- Where a servo's lead leaves the case, this part keeps water out, stops a tug from reaching the solder joints and protects the wires from a sharp bend.
- Datum: the lead's axis at the wall's outer face.
- Lead: flat ribbon of three bonded wires, each Ø1.2 at 1.2 mm spacing. It is threaded through before soldering.
- Wall: 1.0 mm thick, with an opening 5.2 wide and 2.4 high. It is split lengthwise 0.1 mm below the axis, and the two halves close on the part.
- Behind the wall: a pocket 7.2 wide, 2.4 high and 1.4 deep.
- Outside: the case's underside lies 1.9 mm below the axis, and nothing may stand lower. A bead of sealant is laid over the top and sides of the exit.
- Handled each time the lead is plugged in; spray, oily exhaust, −10 to 50 °C.
- 100,000 a year.

Sealing on both ribbon and case needs rubber, and the exhaust asks for nitrile. It is moulded round a core with the ribbon's own section, so the hole follows all three wires without gaps.

In the wall, the neck is 5.5 x 2.7 mm free, 0.3 mm larger than the opening both ways. When the case closes, the rubber round the ribbon is squeezed by 0.3 / 1.9 = 16 % across and 0.3 / 1.5 = 20 % in height. That seals the opening and grips the lead.

Behind the wall, a flange 6.8 mm wide and 0.9 mm thick overhangs the opening by 0.8 mm on each side, so a tug ends on the case.

Outside, a collar of 6.2 x 3.2 mm covers the opening's edge and gives the sealant something to hold. From there the body tapers to 4.9 x 2.4 mm at 6.4 mm from the wall. It becomes softer toward its tip and spreads the ribbon's bend.

The part in FreeCAD (millimetres):

```python
"""Cable bushing. Along -y from the case wall's outer face."""

import math

import FreeCAD as App
import Part
from FreeCAD import Vector

WALL = 1.0
WIRE_D = 1.2
BUSHING_ROOT, BUSHING_TIP, BUSHING_COLLAR_L, BUSHING_L, BUSHING_R = (6.2, 3.2), (4.9, 2.4), 1.5, 6.4, 0.5
BUSHING_NECK, BUSHING_FLANGE_W, BUSHING_FLANGE_T, BUSHING_GRIP = (5.2, 2.4), 6.8, 0.9, 0.3  # the neck's rubber is squeezed 16 to 20 % onto the lead


def line(a, b):
    return Part.LineSegment(a, b).toShape()


def arc(a, b, c):
    return Part.Arc(a, b, c).toShape()


def rounded_rectangle(size, r, y):
    x, z = size[0] / 2, size[1] / 2
    k = r * (1 - math.sqrt(0.5))
    return Part.Wire([
        line(Vector(-x + r, y, -z), Vector(x - r, y, -z)),
        arc(Vector(x - r, y, -z), Vector(x - k, y, -z + k), Vector(x, y, -z + r)),
        line(Vector(x, y, -z + r), Vector(x, y, z - r)),
        arc(Vector(x, y, z - r), Vector(x - k, y, z - k), Vector(x - r, y, z)),
        line(Vector(x - r, y, z), Vector(-x + r, y, z)),
        arc(Vector(-x + r, y, z), Vector(-x + k, y, z - k), Vector(-x, y, z - r)),
        line(Vector(-x, y, z - r), Vector(-x, y, -z + r)),
        arc(Vector(-x, y, -z + r), Vector(-x + k, y, -z + k), Vector(-x + r, y, -z)),
    ])


width, height = BUSHING_NECK
collar = Part.Face(rounded_rectangle(BUSHING_ROOT, BUSHING_R, 0)).extrude(Vector(0, -BUSHING_COLLAR_L, 0))
taper = Part.makeLoft([
    rounded_rectangle(BUSHING_ROOT, BUSHING_R, -BUSHING_COLLAR_L),
    rounded_rectangle(BUSHING_TIP, BUSHING_R, -BUSHING_L),
], True, True)

# neck and flange
neck_w, neck_h = width + BUSHING_GRIP, height + BUSHING_GRIP
neck = Part.makeBox(neck_w, WALL, neck_h, Vector(-neck_w / 2, 0, -neck_h / 2))
flange = Part.makeBox(BUSHING_FLANGE_W, BUSHING_FLANGE_T, height, Vector(-BUSHING_FLANGE_W / 2, WALL, -height / 2))
bushing = collar.fuse(taper).fuse(neck).fuse(flange).removeSplitter()

# three wires side by side, joined by a slot half as high
r, h = WIRE_D / 2, WIRE_D / 4
dx = math.sqrt(r**2 - h**2)
y = -BUSHING_L
wires = Part.Wire([
    line(Vector(-WIRE_D + dx, y, h), Vector(-dx, y, h)),
    arc(Vector(-dx, y, h), Vector(0, y, r), Vector(dx, y, h)),
    line(Vector(dx, y, h), Vector(WIRE_D - dx, y, h)),
    arc(Vector(WIRE_D - dx, y, h), Vector(WIRE_D + r, y, 0), Vector(WIRE_D - dx, y, -h)),
    line(Vector(WIRE_D - dx, y, -h), Vector(dx, y, -h)),
    arc(Vector(dx, y, -h), Vector(0, y, -r), Vector(-dx, y, -h)),
    line(Vector(-dx, y, -h), Vector(-WIRE_D + dx, y, -h)),
    arc(Vector(-WIRE_D + dx, y, -h), Vector(-WIRE_D - r, y, 0), Vector(-WIRE_D + dx, y, h)),
])
bushing = bushing.cut(Part.Face(wires).extrude(Vector(0, 2 * BUSHING_L, 0)))

result = bushing
Part.show(result)
```
